The curved door of a delivery robot turns 90° about the body's axis. Its foot runs in a track; its top needs a link to a pivot on that axis, and that link is your part.

Take the pivot as X 0 and the upper face of the bush's flange as height 0, with X pointing to the door's middle. The pivot is a fixed 10 mm pin with a flanged polymer bush, 12 mm outside, flange 18 across, which is to be pressed into the link from below. The door offers a flat upright face at X 108, with M3 screws coming from the door's outside at Y ±23, height 18. If someone pushes the shut door with 100 N, 63 N of it arrives at these screws, inward. One per robot, 2,000 a year.

The link has a level end at the pivot and an upright one at the door, so a single bend makes it: 3 mm mild steel, laser cut, bent and zinc plated.

The bush's hole is reamed to 12, because a laser-cut edge is too rough for a press fit. The two M3 holes are tapped in the upright end; the screws come from outside and need no nuts behind.

At the door the arm is 70 wide, which leaves 12 mm beside each screw. Toward the pivot it tapers to 34, enough to carry the bush's flange with 8 mm to spare on each side.

The push bends the arm because the screws sit higher than the plate: 63 N x 16.5 mm = 1.04 N m. The weakest place is beside the bush, where 22 mm of width remain: 1.04 N m over 22 x 3²/6 = 33 mm³ is 32 MPa, far below the steel's 235.

The part in OpenSCAD (millimetres):

```openscad
// Door arm. X 0 is the pivot; the brief's height 0, the upper face of the bush's flange, lies at Z 853 (DOOR_ARM_Z).

$fn = 96;

FAR = 600;  // length of cutters that run right through
DOOR_EDGE_X = 108;
PIN_HEAD_T = 3;
BUSH_D = 12;
BUSH_FLANGE_T = 1;
BIN_H = 320;
BIN_Z = 523;
MAT_T = 2;
BIN_TOP = BIN_Z + MAT_T + BIN_H;
TOP_Z = BIN_TOP + 1;
TOP_T = 3;
TOP_TOP = TOP_Z + TOP_T;
DOOR_ARM_Z = TOP_TOP + PIN_HEAD_T + BUSH_FLANGE_T;
DOOR_ARM_T = 3;
DOOR_ARM_W = 70;
UPSTAND_Z = 878;
UPSTAND_SCREW_Z = 871;
UPSTAND_PITCH = 46;

half = DOOR_ARM_W / 2;
eps = 1;

// A side view (x, z) with its lower right corner, at (x1, z0), rounded.
module bend_side(x0, x1, z0, z1, r) {
    hull() {
        polygon([[x0, z0], [x1 - r, z0], [x1, z0 + r], [x1, z1], [x0, z1]]);
        translate([x1 - r, z0 + r]) circle(r);
    }
}

// The section of the bent sheet; the inside radius is one thickness.
module bent(t) {
    difference() {
        bend_side(-20, DOOR_EDGE_X, DOOR_ARM_Z, UPSTAND_Z, 2 * t);
        bend_side(-20 - eps, DOOR_EDGE_X - t, DOOR_ARM_Z + t, UPSTAND_Z + eps, t);
    }
}

// The plan view: tapered towards the pivot, with rounded corners at that end.
module outline() {
    r = 12;
    corner_angle = 90 + atan((half - 14) / (90 + 15));
    y = 14 - r / tan(corner_angle / 2);
    hull() {
        for (s = [1, -1])
            translate([-15 + r, s * y]) circle(r);
        polygon([[90, -half], [120, -half], [120, half], [90, half]]);
    }
}

difference() {
    intersection() {
        rotate([90, 0, 0])
            linear_extrude(DOOR_ARM_W + 2 * eps, center = true)
                bent(DOOR_ARM_T);
        linear_extrude(2 * FAR) outline();
    }

    translate([0, 0, DOOR_ARM_Z - eps])
        cylinder(d = BUSH_D, h = DOOR_ARM_T + 2 * eps);

    for (s = [1, -1])
        translate([90, s * UPSTAND_PITCH / 2, UPSTAND_SCREW_Z])
            rotate([0, 90, 0])
                cylinder(d = 3, h = 30);
}
```
